A hydraulic cylinder behind the coil spindle opens and shuts the mandrel in front of it. Your part is the rod that joins them through the spindle, whose bore is 42 mm.

Take the front face of the piston rod as zero. The piston rod is 40 mm in diameter and has an M24 thread 42 mm deep. The mandrel's end cap is 20 mm thick, with its inner face at 1,041 mm. It is threaded M40 x 1.5 and locked by a round nut 12 mm high. The rod is fitted to the cylinder first and goes through the spindle from the rear.

Opening the mandrel pulls with 41.5 kN (63 bar), and this pull stays on as long as a coil is held. Shutting it can push with 49.5 kN if the mandrel jams. The rod turns with the spindle at 13 rpm and slides 80 mm. Make it for 60 machines a year.

This is a long tie that must also survive a push. I turn it between centres from quenched and tempered 42CrMo4, in one piece, 1,139 mm long.

The body is 36 mm in diameter, which leaves 3 mm all round in the bore. If the mandrel jams, the rod could buckle. Over 1.04 m, with hinged ends, that takes π² x 206,000 x 82,400 / 1,040² = 155 kN, three times the push.

At the rear an M24 thread screws into the piston until the 36 mm shoulder seats on its face, so a push goes through the shoulder and not the thread. The relief groove behind the thread is 19.6 mm in diameter and the weakest place: 41,500 / 302 mm² = 137 MPa. The alloy steel leaves a wide margin there.

The front thread is M40 x 1.5, the largest that passes the bore from the rear. It is 72 mm long and begins 10 mm behind the cap, so the cap can be screwed to its place and locked with the nut.

CAD program (build123d, mm):

```python
"""Drawbar, along z, which points to the rear. The front face of the piston rod lies at z = 715, the inner face of the end cap at z = -326."""

from math import acos, sin, tan
from build123d import *

CYLINDER_Y = 745
SLEEVE_Y = (-326, 205)
DRAWBAR_D = 40
DRAWBAR_THREAD = (SLEEVE_Y[0] - 62, SLEEVE_Y[0] + 10)


def outline(points, plane=Plane.XY):
    """A closed sketch through (u, v) or (u, v, corner radius)."""
    turns = []
    for before, at, after in zip(points[-1:] + points[:-1], points, points[1:] + points[:1]):
        p, r = Vector(*at[:2]), at[2] if len(at) > 2 else 0
        a, b = (Vector(*before[:2]) - p).normalized(), (Vector(*after[:2]) - p).normalized()
        half = acos(max(-1, min(1, a.dot(b)))) / 2
        turns.append([p + a * (r / tan(half)), p + (a + b).normalized() * (r / sin(half) - r), p + b * (r / tan(half))] if r else [p])
    with BuildSketch(plane) as sketch:
        with BuildLine():
            for turn, following in zip(turns, turns[1:] + turns[:1]):
                if len(turn) == 3:
                    ThreePointArc(*turn)
                if (following[0] - turn[-1]).length > 1e-6:
                    Line(turn[-1], following[0])
        make_face()
    return sketch.sketch


def lathe(points, mode=Mode.ADD):
    revolve(outline(points, Plane.XZ), Axis.Z, mode=mode)


def turned(start, *steps, bore=0, edge=0.5, shoulder=0):
    """A stepped round along z: each step is (diameter, the z at which it ends), and may add the radius in the corner there.
    Both ends are chamfered by edge, the shoulders that are high enough by shoulder."""
    profile = [(steps[0][0] / 2 - edge, start), (steps[0][0] / 2, start + edge)]
    for (d, z, *radius), (following, *_) in zip(steps, steps[1:]):
        small, large = sorted((d / 2, following / 2))
        s = 1 if following > d else -1
        profile += [(small, z, *radius), *([(large - shoulder, z), (large, z + s * shoulder)] if 0 < 2 * shoulder <= large - small else [(large, z)])][::s]
    d, z = steps[-1]
    lathe([(bore / 2, start), *profile, (d / 2, z - edge), (d / 2 - edge, z), (bore / 2, z)])


with BuildPart() as p:
    turned(DRAWBAR_THREAD[0], (DRAWBAR_D, DRAWBAR_THREAD[1]), (36, CYLINDER_Y - 30), (19.6, CYLINDER_Y - 24), (24, CYLINDER_Y + 6), edge=2)

result = p.part
```
